Two small air thrusters, back to back, turn a flying vehicle about its upright axis; this part holds them on the top deck. Start from the deck's surface, midway between two M5 threads at y = ±50. The thrusters blow out along ±y at z = 76. Their mounting faces are at y = ±76, each with M4 threads at x = ±20 and a nozzle 29 mm across corners that comes out through the face. Each gives 12 N and weighs about 0.65 kg, centred 25 mm behind its face; landings reach 11 g. An air hose with a 16 mm wide fitting crosses y = −76 at x = −34, z = 96. A guard limits the height to 135 mm. One a year.

Both mounting faces look outward, so a U of sheet with the thrusters between its walls holds them with two bends. It is 3 mm 5052-H32, which folds well at a 3 mm inside radius. The walls are 152 mm apart inside, 66 mm wide and 109 mm high.

A 30 mm hole lets the nozzle's hexagon through, with an M4 screw on each side. The landing decides the strength: 70 N at 26.5 mm from the wall's middle is 1.9 N m. Even across the nozzle and screw holes, where 27 mm of width is left, that bends the wall at under 50 MPa.

One upper corner is notched, 11 mm wide and 24 mm deep, to let the hose by. The walls also have 4.5 mm holes near their corners. Two 5.5 mm holes in the base meet the deck's threads.

The part in CadQuery (millimetres):

```python
"""Yaw bracket."""

import cadquery as cq

M4, M5 = (4, 0.7), (5, 0.8)
CLEAR = {M4: 4.5, M5: 5.5}
SKIN_T, CORE_T = 0.5, 15
DECK_T = CORE_T + 2 * SKIN_T
BELLY, FRAME_H = 148, 530
FLOOR = BELLY + DECK_T
CEILING = FLOOR + FRAME_H
ROOF = CEILING + DECK_T
FACE_SCREW = 20
PAIR_HALF = 76
PAIR_A = (617, 70, 786)
YAW_T, YAW_W, YAW_HOLE, YAW_BOLT, YAW_NOTCH = 3, 66, 30, 50, (11, 24)


def corners(x, y):
    return [(x, y), (-x, y), (-x, -y), (x, -y)]


def bent_block(half, bottom, r):
    """A block across the bracket, with its two lower edges rounded."""
    return (
        cq.Workplane("XY", origin=(0, 0, bottom))
        .box(YAW_W, 2 * half, YAW_TOP - bottom, centered=(True, True, False))
        .faces("<Z")
        .edges("|X")
        .fillet(r)
    )


YAW_AXIS = PAIR_A[2] - ROOF
YAW_TOP = YAW_AXIS + YAW_W / 2

bracket = bent_block(PAIR_HALF + YAW_T, 0, 2 * YAW_T).cut(bent_block(PAIR_HALF, YAW_T, YAW_T))

face_holes = (
    cq.Workplane("XZ", origin=(0, 0, YAW_AXIS))
    .circle(YAW_HOLE / 2)
    .pushPoints([(FACE_SCREW, 0), (-FACE_SCREW, 0), *corners(YAW_W / 2 - 6, YAW_W / 2 - 6)])
    .circle(CLEAR[M4] / 2)
    .extrude(2 * PAIR_HALF, both=True)
)
notch = cq.Workplane("XY", origin=(-YAW_W / 2, -PAIR_HALF, YAW_TOP)).box(
    2 * YAW_NOTCH[0], 4 * YAW_T, 2 * YAW_NOTCH[1]
)  # lets the hose by
bolt_holes = (
    cq.Workplane("XY")
    .pushPoints([(0, YAW_BOLT), (0, -YAW_BOLT)])
    .circle(CLEAR[M5] / 2)
    .extrude(YAW_T + 1)
)

result = bracket.cut(face_holes).cut(notch).cut(bolt_holes)
```
